- Pool robots get hauled out by their cable. This part takes that pull, 220 N along the cable, before it reaches the plug.
- Cable: round, 8 mm, soft jacket.
- Datum: cable axis, midway along the clamp, mm.
- Below: the motor's lid has two upright walls across the cable at −3 and +3 along it, each notched to a radius of 2.8, so they bite the jacket's lower half.
- Fixing: two bosses on the lid, 7 across, at 9 to either side of the axis, tops level with it; 3.5 × 9.5 screws from above.
- Way out: beyond the clamp's − end the cable turns up to a loose grommet in the cover, at −28 along the clamp and 85 above the axis.
- Always wet, chlorinated. Must not cut the jacket.
- One in each robot, 30,000 a year.

Smooth jaws would rely on friction on a wet jacket, so I let the clamp bite as the lid's walls do. Two teeth in its arch stand exactly above those walls and reach the same 2.8 mm radius. Together they make two closed rings that press 1.2 mm into the jacket all round.

The rings offer 2 × π(4² − 2.8²) = 51 mm² against the pull, so 220 N presses the jacket with 4.3 MPa. The teeth are 1.4 mm wide at the crest and thicken toward the arch: blunt enough to spare the jacket, though a pull test must show it.

The plate is 2.5 mm thick, 27 mm long across the cable and 11 mm wide. It lies flat on the bosses, so the screws close it to a fixed height and can't crush the cable. The arch over the cable is thicker, for the upward pull of a haul.

A haul pulls the cable taut up to the grommet. A plain mouth would turn it about 75° upward over a square edge, and press the jacket onto that edge with 2 × 220 × sin 37.5° = 270 N. So the arch runs 12 mm beyond the plate at that end, where it curves up at a radius of 8 mm and cradles the cable. The taut cable leaves this curve at about 82°, short of its end at 86°. The pull presses the jacket there with about 220 / (8 × 8) = 3.4 MPa, less than at the teeth.

The pull also lifts that end, about 12 mm beyond the plate, and would overload an arch as thin as the plate. So the roof is 4 mm thick all along, and the added length 14 mm wide, with sides that reach down to the cable's axis. Its section modulus is 85 mm³, and it bends with at most 220 × 12 / 85 = 31 MPa, about half of what acetal bears. The pull test must haul upward too, since the longer arch levers harder at the screws.

Acetal is tough enough for the narrow teeth, and the arch opens downward, so a plain two-part mould makes it.

The part in CadQuery (millimetres):

```python
"""Cable clamp. Two teeth in its arch face the lid's notched walls: two rings bite the cable all round."""

import cadquery as cq

SMALL = (3.5, 9.5, 2.9, 4, 7)
CLEAR = 3
WALL = 2.5
CABLE_D = 8

CLAMP_SPAN = 9
CLAMP_BITE = 1.2
CLAMP_TEETH = (-3, 3)
CLAMP_ROOF = 4
CLAMP_FLARE = (8, 86)  # radius and turn of the mouth's roof; the taut cable leaves it at 82 degrees

half = CLAMP_TEETH[1] + 2.5
top, mouth = CABLE_D / 2 + CLAMP_ROOF, -half - 0.2

plate = (
    cq.Workplane("XY")
    .placeSketch(cq.Sketch().rect(2 * half, 2 * CLAMP_SPAN + 9).vertices().fillet(4))
    .extrude(WALL, taper=2)
    .faces(">Z")
    .workplane(origin=(0, 0, 0))
    .pushPoints([(0, -CLAMP_SPAN), (0, CLAMP_SPAN)])
    .hole(SMALL[CLEAR])
)
arch = (
    cq.Workplane("YZ", origin=(0.2 - half, 0, 0))
    .polyline([(-5.2, 1), (5.2, 1), (4.9, top), (-4.9, top)])
    .close()
    .extrude(2 * half - 0.4)
)
# wider at the mouth, clear of the screws' heads
collar = (
    cq.Workplane("YZ", origin=(mouth, 0, 0))
    .polyline([(-7, 0), (7, 0), (6.9, top), (-6.9, top)])
    .close()
    .extrude(1 - half - mouth)
)

cable = cq.Workplane("YZ", origin=(-half - 1, 0, 0)).circle(CABLE_D / 2).extrude(2 * half + 2)
for x in CLAMP_TEETH:
    tooth = (
        cq.Workplane("XY")
        .polyline([
            (x - 0.7, CABLE_D / 2 - CLAMP_BITE),
            (x - 1.2, CABLE_D / 2 + 1),
            (x + 1.2, CABLE_D / 2 + 1),
            (x + 0.7, CABLE_D / 2 - CLAMP_BITE),
        ])
        .close()
        .revolve(360, (0, 0, 0), (1, 0, 0))
    )
    cable = cable.cut(tooth)

# the mouth's end face, turned upward, spares the jacket when a haul pulls the cable taut to the grommet
flare_z = CABLE_D / 2 + CLAMP_FLARE[0]
flare = (
    cq.Workplane("YZ", origin=(mouth, 0, 0))
    .moveTo(-CABLE_D / 2, 0)
    .lineTo(-7, 0)
    .lineTo(-6.9, top)
    .lineTo(6.9, top)
    .lineTo(7, 0)
    .lineTo(CABLE_D / 2, 0)
    .threePointArc((0, CABLE_D / 2), (-CABLE_D / 2, 0))
    .close()
    .revolve(CLAMP_FLARE[1], (0, flare_z, 0), (1, flare_z, 0))
)

result = plate.union(arch).union(collar).cut(cable).union(flare)
```
